- Holds the inner end of one drone arm between the two plates of the centre frame.
- Plates: 57 mm apart, each with four screw holes for M4 at ±10 mm along the arm and ±18 mm across, measured from the block's centre.
- Arm tube: 45 mm outside, 1 mm wall. Its axis passes through the block's centre and rises 3° outward. The tube ends 13 mm inboard of the centre.
- The tube has a level 3.3 mm cross hole, 0.8 mm outboard of the centre.
- Wires run out of the tube's inner end, so it must stay open.
- Load: 104 N m of upward bending in a hard landing.
- Outdoors in salt air; 180 a year.

The bending has to pass from a round tube into two flat plates: 104 N m over 57 mm is 1.8 kN a plate, or 456 N on each M4 screw. Milled 6061 takes that with threads cut directly in the block, 9 mm deep. Their drillings stop about 0.9 mm short of the bore.

The seat is 45.1 mm, which leaves room for glue, and is bored at the 3° tilt. A 42 mm way behind it makes the shoulder that sets the tube's depth and lets the wires through. A 30° lead-in at the mouth starts the tube.

The block is 45 mm wide at the plates, which is less than the bore. A 51 mm ring round the middle therefore gives the sides a wall of almost 3 mm. A cross hole takes rivets that back up the glue. The block is 32 mm long and anodised.

The part in OpenSCAD (millimetres):

```openscad
// Root block.

$fn = 180;
eps = 0.01;

ARM_Z = 452;
DIHEDRAL = 3;
BOND = 0.1;
ROOT_D = 45;
ROOT_S = 128;
ROOT_WAY = 42;
ROOT_RIVET = 142;  // along the arm from the craft's centre: this block's cross hole
RIVET_HOLE = 3.3;
BLOCK_R = 141;
BLOCK_Z = 431;
BLOCK_L = 32;
BLOCK_W = 45;
BLOCK_H = 57;
BLOCK_RING = 51;
BLOCK_HOLES = [for (x = [-10, 10], y = [-18, 18]) [x, y]];
PITCH = 0.7;  // M4
BLOCK_TAP = [9, 11];

BLOCK_AXIS_Z = ARM_Z + BLOCK_R * tan(DIHEDRAL) - BLOCK_Z - BLOCK_H / 2;
BLOCK_S = BLOCK_R / cos(DIHEDRAL);
BLOCK_RIVET = ROOT_RIVET - BLOCK_S;
BLOCK_MOUTH = BLOCK_L / 2 - 1.5;  // where the seat's 30 degree lead-in begins


// Cylinder between two heights.
module bore(d, start, end) {
    translate([0, 0, start])
        cylinder(d = d, h = end - start);
}


// Blind tapped hole upwards from z = 0.
module tapped(d, depths) {
    bore(d, -eps, depths[0]);
    bore(d - PITCH, -eps, depths[1]);
}


module block_axis() {
    translate([0, 0, BLOCK_AXIS_Z])
        rotate([0, 90 - DIHEDRAL, 0])
            children();
}


module block_section() {
    offset(r = -10) offset(r = 10) {
        offset(r = 1.5)
            square([BLOCK_W - 3, BLOCK_H - 3], center = true);
        circle(d = BLOCK_RING);
    }
}


module root_block() {
    difference() {
        rotate([90, 0, 90])
            linear_extrude(BLOCK_L, center = true)
                block_section();

        block_axis() {
            bore(ROOT_WAY, -BLOCK_L, BLOCK_L);
            bore(ROOT_D + BOND, ROOT_S - BLOCK_S, BLOCK_L);
            translate([0, 0, BLOCK_MOUTH])
                cylinder(r1 = (ROOT_D + BOND) / 2,
                         r2 = (ROOT_D + BOND) / 2 + 4 * tan(30), h = 4);
        }

        translate([BLOCK_RIVET * cos(DIHEDRAL), 0,
                   BLOCK_AXIS_Z + BLOCK_RIVET * sin(DIHEDRAL)])
            rotate([90, 0, 0])
                bore(RIVET_HOLE, -BLOCK_W, BLOCK_W);

        for (side = [0, 1], at = BLOCK_HOLES)
            mirror([0, 0, side])
                translate([at[0], at[1], -BLOCK_H / 2])
                    tapped(4, BLOCK_TAP);
    }
}


root_block();
```
